The electronics box of a spraying drone has cable windows in four of its walls, and spray mist must not get in. We want one piece per wall that closes them round the cables.

Heights count from the box's base; widths from the wall's middle. The flat outside of the wall is 45 mm wide. It is free from height 1.5 to the rim at 39.5, but above height 30.5 a lid boss takes the last 3 mm at one end.

- Lower window: 17 × 9.5 mm, centred at height 11.6. A rigid plug, 15.5 wide and 8 high, passes through its middle.
- Upper window: 34 × 7 mm, centred at height 32.1. Four round leads, 2.5 mm thick, pass at 4.5 and 13.5 mm to either side. They come with plugs on their ends, most of them 8 mm wide and 5 mm high.

There is no pressure, only mist, damp and vibration. Yearly need: 800.

The piece has to yield round a hard plug and lie flat on a wall, so it is a patch of EPDM sheet, 1.5 mm thick and glued on. The laser cuts outline and openings in one pass.

One patch covers both windows. It is 38 mm wide and 34 mm high, and runs from height 4.5 to 38.5. The narrowest strip left for glue is 2 mm, beside the upper window, and the patch stays 1 mm below the rim so that it can't hold up a lid.

The plug's opening is 15.1 × 7.6 mm, 0.4 mm smaller than the plug each way, so the rubber stretches and grips. The four lead holes are 2.1 mm, also 0.4 mm smaller than what they hold: at the leads' own 2.5 mm the rubber wouldn't squeeze them, and mist could creep in. The corners are rounded to 2 mm, because a sharp corner peels first.

A plug of 8 × 5 mm can't pass such a hole, so each has a slit straight up to the patch's top edge, 6.4 mm above the hole's centre. The slit is drawn 0.2 mm wide, about what the laser burns away in one cut. The plugs go through the bare window, the leads are laid into the slits from the edge, and the patch is glued on and the slits glued shut.

The model, in CadQuery:

```python
"""Cable seal. Closes one side's windows round a speed controller's plug and four leads. Origin in the middle of the glued face, 21.5 above the box's base; x runs along the wall, y up."""

import cadquery as cq

ARM_Z = 264
PLATE_T = 2
ROOT_BELOW = 31
FLOOR_Z = ARM_Z - ROOT_BELOW
BELLY_Z = FLOOR_Z - PLATE_T
SHEET_T = 2
PAD_T = 1.5
BOARD_T = 1.6
BOARD_STAND = 8
BOARD_Z = BELLY_Z + BOARD_STAND
PARTS_Z = BOARD_Z + BOARD_T
XT60_SIZE = (16, 15.5, 8)
XT60_Z = PARTS_Z + XT60_SIZE[2] / 2
PILLAR_L = 8
DAMPER_H = 8
TRAY_Z = PARTS_Z + PILLAR_L + DAMPER_H
PILOT_H = 13
PILOT_PLUGS = (-13.5, -4.5, 4.5, 13.5)
PLUG_Z = TRAY_Z + SHEET_T + PILOT_H / 2
BOX_H = 39.5
RIM_Z = FLOOR_Z + BOX_H
SEAL_W = 38
SEAL_H = 34
SEAL_GRIP = 0.2
SEAL_Z = RIM_Z - SEAL_H / 2 - 1
SIGNAL_D = 2.5
SLIT_W = 0.2  # one cut of the laser

seal = cq.Workplane("XY").rect(SEAL_W, SEAL_H).extrude(PAD_T).edges("|Z").fillet(2)

plug = (
    cq.Workplane("XY")
    .center(0, XT60_Z - SEAL_Z)
    .rect(XT60_SIZE[1] - 2 * SEAL_GRIP, XT60_SIZE[2] - 2 * SEAL_GRIP)
    .extrude(PAD_T)
)

# each hole is slit to the top edge, to lay its lead in
leads = (
    cq.Workplane("XY")
    .pushPoints([(y, PLUG_Z - SEAL_Z) for y in PILOT_PLUGS])
    .circle(SIGNAL_D / 2 - SEAL_GRIP)
    .extrude(PAD_T)
)
slits = (
    cq.Workplane("XY")
    .pushPoints([(y, PLUG_Z - SEAL_Z + SEAL_H / 2) for y in PILOT_PLUGS])
    .rect(SLIT_W, SEAL_H)
    .extrude(PAD_T)
)

result = seal.cut(plug).cut(leads).cut(slits)
```
